Design the side support of a generator set's radiator. One stands at each side, carries the radiator on the frame, and gives the fan shroud behind and a sheet bulkhead in front something to bolt to.

Measure up from the frame rail, outward from the radiator's side face, and fore and aft from its middle.
- Radiator: 235 kg dry, with some 100 litres of coolant, 296 mm deep, its top at 1,490 mm. It must hang 12 mm clear of the rails. Each side has four M10 threads, 60 mm fore and aft, at heights of 90 and 1,410 mm.
- Rail: flat from 70 mm inward to 110 mm outward, with two 13.5 mm holes 50 mm out and 80 mm fore and aft.
- Shroud and bulkhead: they lie against planes 150 mm aft and 150 mm forward. Each has 9 mm holes 42 mm out, at 220, 740 and 1,260 mm.

The set is dragged over rough ground. Quantity: 300 a year, two a set.

Four neighbours meet this part from four sides, so it is one sheet with three folded edges: 4 mm S235, laser cut and folded, with a bar welded on its foot, and powder coated.

The main face lies flat on the radiator. It stands over the rail, so the weight goes almost straight down through the sheet, and at rest the foot's bolts only hold it in place. With its coolant the radiator weighs some 340 kg, so each M10 bolt carries 340 x 9.81 / 8 = 417 N.

For dragging, a foot of 4 mm sheet alone would be too weak. A jolt of 1 g fore and aft puts 1,668 N on each side, 750 mm up, and tips it over the foot's end, 141 mm from the middle. At the farther foot bolt the sheet then pulls up with 1,668 x (750 - 141) / 221 = 4.6 kN. Over the 33 mm between bolt head and fold, a strip 85 mm wide would bend at 4,600 x 33 / 2 / (85 x 4² / 6) = 335 MPa at best, and S235 yields at 235. Bulkhead and shroud are thin sheet, so the foot must hold without them. So an S235 bar of 240 x 60 x 12 mm lies on each foot, from 10 to 70 mm out, under the heads of both bolts. It clamps the foot right beside the fold, 8 mm from the middle of the upright sheet, and the same strip bends at 4,600 x 8 / (85 x 4² / 6) = 162 MPa at worst.

The bar is a lever about its outer edge, so the bolt pulls 4.6 x 60 / 20 = 13.8 kN, and an M12 of grade 8.8 has a proof load of 49 kN. The bar itself bends at 4,600 x 40 / ((85 - 13.5) x 12² / 6) = 107 MPa. A short weld at each end only keeps it in place. The bolts pass 12 mm of bar, 4 of foot and 8 of rail, and then a lock nut, so the designer of the assembly is asked for M12 x 45 in place of M12 x 30.

All flanges turn outward. The radiator slides between two plain faces, and every bolt is reached from outside. The 70 mm flanges at front and back take bulkhead and shroud, and make a channel of the tall sheet, which would otherwise bend easily. The foot reaches 80 mm.

The flanges stop 9 mm short of the two lower corners, so that the folds don't tear or collide. The holes for the M10 bolts are 12 mm, which allows 1 mm of error each way over a pattern 1,320 mm high. The pattern is the same fore and aft, so one part serves both sides.

CAD program (FreeCAD, mm):

```python
"""Radiator side.

The part's origin is on the rail, at the radiator's side face and its middle; outward is -y.
RAIL_TOP, RADIATOR_TOP and CORE_ZS are heights above the floor under the set.
"""

import FreeCAD as App
import Part
from FreeCAD import Vector

X = Vector(1, 0, 0)
Y = Vector(0, 1, 0)
Z = Vector(0, 0, 1)
CLEAR = {4: 4.5, 5: 5.5, 6: 6.6, 8: 9, 10: 11, 12: 13.5, 16: 17.5}
RAIL_TOP = 520
RADIATOR_L, RADIATOR_TOP, SIDE_T, SIDE_FLANGE = 300, 2010, 4, 70
CORE_ZS, CORE_HOLE = (650, 1870), 12  # coarse holes to ISO 273 for the core's bolts
BAR_L, BAR_W, BAR_T, BAR_OUT = 240, 60, 12, 10  # the bar under the heads of the foot's bolts, and how far out it begins


def spaced(pitch, count, middle=0):
    return [middle + pitch * (k - (count - 1) / 2) for k in range(count)]


def rounded_box(low, high, radius, middles):
    """A box between two corners, with the edges that have these midpoints rounded."""
    size = high - low
    box = Part.makeBox(size.x, size.y, size.z, low)
    edges = [e for e in box.Edges if any((e.CenterOfMass - m).Length < 1e-4 for m in middles)]
    return box.makeFillet(radius, edges)


radius = SIDE_T  # inside the bends
zone = radius + SIDE_T + 1  # relief at the lower corners
half = RADIATOR_L / 2
height = RADIATOR_TOP - RAIL_TOP
foot = SIDE_FLANGE + 10

# The sheet with its two upright flanges
middle = (zone + height) / 2
outer = rounded_box(Vector(-half, -SIDE_FLANGE, zone), Vector(half, 0, height), radius + SIDE_T,
                    [Vector(x, 0, middle) for x in (-half, half)])
inside = half - SIDE_T
inner = rounded_box(Vector(-inside, -SIDE_FLANGE - 1, zone - 1), Vector(inside, -SIDE_T, height + 1), radius,
                    [Vector(x, -SIDE_T, middle) for x in (-inside, inside)])
channel = outer.cut(inner)

# The flange at the foot, between the reliefs
width = half - zone
outer = rounded_box(Vector(-width, -foot, 0), Vector(width, 0, zone), radius + SIDE_T, [Vector(0, 0, 0)])
inner = rounded_box(Vector(-width - 1, -foot - 1, SIDE_T), Vector(width + 1, -SIDE_T, zone + 1), radius,
                    [Vector(0, -SIDE_T, SIDE_T)])
side = channel.fuse(outer.cut(inner)).removeSplitter()

# The bar that clamps the foot beside its fold, welded at its two ends
bar = Part.makeBox(BAR_L, BAR_W, BAR_T, Vector(-BAR_L / 2, -BAR_OUT - BAR_W, SIDE_T))
side = side.fuse(bar)

# Core bolts, feet, then the shroud's and the bulkhead's bolts through both flanges
drills = [Part.makeCylinder(CORE_HOLE / 2, SIDE_T + 2, Vector(x, -SIDE_T - 1, z - RAIL_TOP), Y)
          for x in spaced(120, 2) for z in (CORE_ZS[0] - 40, CORE_ZS[1] + 60)]
drills += [Part.makeCylinder(CLEAR[12] / 2, SIDE_T + BAR_T + 2, Vector(x, -50, -1), Z) for x in spaced(160, 2)]
drills += [Part.makeCylinder(CLEAR[8] / 2, RADIATOR_L + 2, Vector(-half - 1, -42, z - RAIL_TOP), X)
           for z in spaced(520, 3, sum(CORE_ZS) / 2)]

result = side.cut(drills)
Part.show(result)
```
